Three legs of a floor-standing food machine each end in a flat steel foot, 78 x 72 x 3 mm with 8 mm corner chamfers. Design the pad between foot and concrete. It must stay on the foot while the machine is moved, and let an M10 anchor pass 25 mm outward of the foot's centre, along the 78 mm side. Each foot carries about 600 N plus the anchor's clamping. The floor is hosed with water at up to 60 °C and cleaning agents. 360 pads a year; tooling money is short.

EPDM rubber withstands hot water and cleaning agents, and 360 pads a year justify only a simple press mould. The pad is a shallow tray. Its 5 mm sole carries 600 N over some 5,400 mm², about 0.11 MPa, which hardly dents it. The anchor's clamping is another matter: an M10 expansion anchor, tightened to its usual 45 N m, pulls with some 22 kN. That is about 4 MPa even if spread over the whole sole, and more near the nut, where it would squeeze the rubber and can bend the 3 mm foot. So the anchor must be a resin-bonded stud, which needs no torque to set, with its nut turned only until snug and locked by a second nut.

A 4.5 mm wall rises to 15 mm all round, but for two notches. The recess is 0.5 mm smaller than the foot on every side, so the rubber grips the plate and needs no glue. An 11 mm hole for the anchor goes straight through.

A closed wall would stand 7 mm above the foot's top and keep washing water on the steel. So the inner and the outer wall each have a notch 10 mm wide, open at the top and cut down to 7 mm above the floor. That is 1 mm below the foot's top, so water still runs out if the sole gives a little or is moulded thin. The rubber below still grips the lower 2 mm of the plate's edge.

Sole and wall are of similar thickness, so they cure evenly, and there is no undercut. A half-round tab on the inner side is only as high as the sole. The mould can therefore part at the top of the sole, with two plates and no slides.

The model, in CadQuery:

```python
"""Foot pad."""

import cadquery as cq

FOOT_L = 78
FOOT_W = 72
FOOT_CHAMFER = 8
ANCHOR_D, ANCHOR_X = 11, 25  # for an M10 floor anchor
SHOE_FLOOR, SHOE_WALL, SHOE_H, SHOE_TAB, SHOE_GRIP = 5, 4, 15, 20, 0.5
NOTCH_W, NOTCH_Z = 10, 7  # drains, down to 1 mm below the foot's top


def foot_outline(z=0):
    x, y, c = FOOT_L / 2, FOOT_W / 2, FOOT_CHAMFER
    return (
        cq.Workplane("XY", origin=(0, 0, z))
        .polyline([
            (x, -y + c), (x, y - c), (x - c, y), (-x + c, y),
            (-x, y - c), (-x, -y + c), (-x + c, -y), (x - c, -y),
        ])
        .close()
    )


pad = foot_outline().offset2D(SHOE_WALL).extrude(SHOE_H)
tab = (
    cq.Workplane("XY")
    .center(-FOOT_L / 2 - SHOE_WALL, 0)
    .circle(SHOE_TAB / 2)
    .extrude(SHOE_FLOOR)
)
pocket = foot_outline(SHOE_FLOOR).offset2D(-SHOE_GRIP).extrude(SHOE_H)
notches = (  # one bar cuts the inner and the outer wall
    cq.Workplane("XY", origin=(0, 0, NOTCH_Z))
    .rect(2 * FOOT_L, NOTCH_W)
    .extrude(SHOE_H)
)

result = (
    pad.union(tab)
    .cut(pocket)
    .cut(notches)
    .faces("<Z")
    .workplane(origin=(ANCHOR_X, 0, 0))
    .hole(ANCHOR_D)
)
```
